Each finger plate of a toy robot swings 64° on two pivots outside the palm's ears. Please design the pivot piece: four per robot, 400,000 a year. It is fixed to the ear and must let the plate drop open under its own weight, about a thousandth of a newton metre.

Heights from the ear's outer face, on the axis:
- Ear: 4.6 mm thick here, with a 1.8 mm pilot right through it for a 2.3 × 6 screw, head 4.4 mm across and 1.9 mm high.
- Finger plate's cheek: from 0.4 to 2.2 mm, with a 6.7 mm hole.
- Outside the cheek: a round pocket, 10.6 mm across, open at 5.4 mm.

Nothing may stand out of the pocket, and tightening the screw must not brake the plate. The toy falls from 850 mm and is not serviced.

With so little torque to open the plate, the screw's clamping force has to bypass it. The bush is a 6.4 mm journal, 2.4 mm long, that seats on the ear. The cheek is thinner than that, so 0.2 mm stays free under the flange, and the hole has 0.3 mm of play.

The flange is 9.5 mm across, 1.4 mm a side over the hole, so the plate cannot pull off in a fall. It is 1.5 mm thick and clears the pocket's wall.

The screw head sinks into the bush and clamps 1.4 mm, which leaves 4.6 mm of thread in the ear, two diameters. The bush ends at 3.9 mm and the head below it, both inside the pocket.

ABS is enough for this light load. The shape is round and draws along its axis from a two-plate mould parted under the flange. A small chamfer leads it into the cheek.

CAD program (CadQuery, mm):

```python
"""Knuckle bush. The finger plate turns on it; its screw draws it against the palm's ear."""

import cadquery as cq

FRONT = "XZ"
SMALL_GRIP = 1.4  # what a 2.3 x 6 screw clamps; it leaves two diameters of thread
SMALL_CLEAR = 2.6
BUSH_D = (6.4, 9.5)
BUSH_LONG = 2.4

small, large = BUSH_D
bush = (
    cq.Workplane(FRONT)
    .polyline([
        (SMALL_CLEAR / 2, 0),
        (small / 2 - 0.3, 0),
        (small / 2, 0.3),
        (small / 2, BUSH_LONG),
        (large / 2, BUSH_LONG),
        (large / 2, 3.9),
        (2.4, 3.9),
        (2.35, SMALL_GRIP),
        (SMALL_CLEAR / 2, SMALL_GRIP),
    ])
    .close()
    .revolve(360, (0, 0, 0), (0, 1, 0))
)

result = bush
```
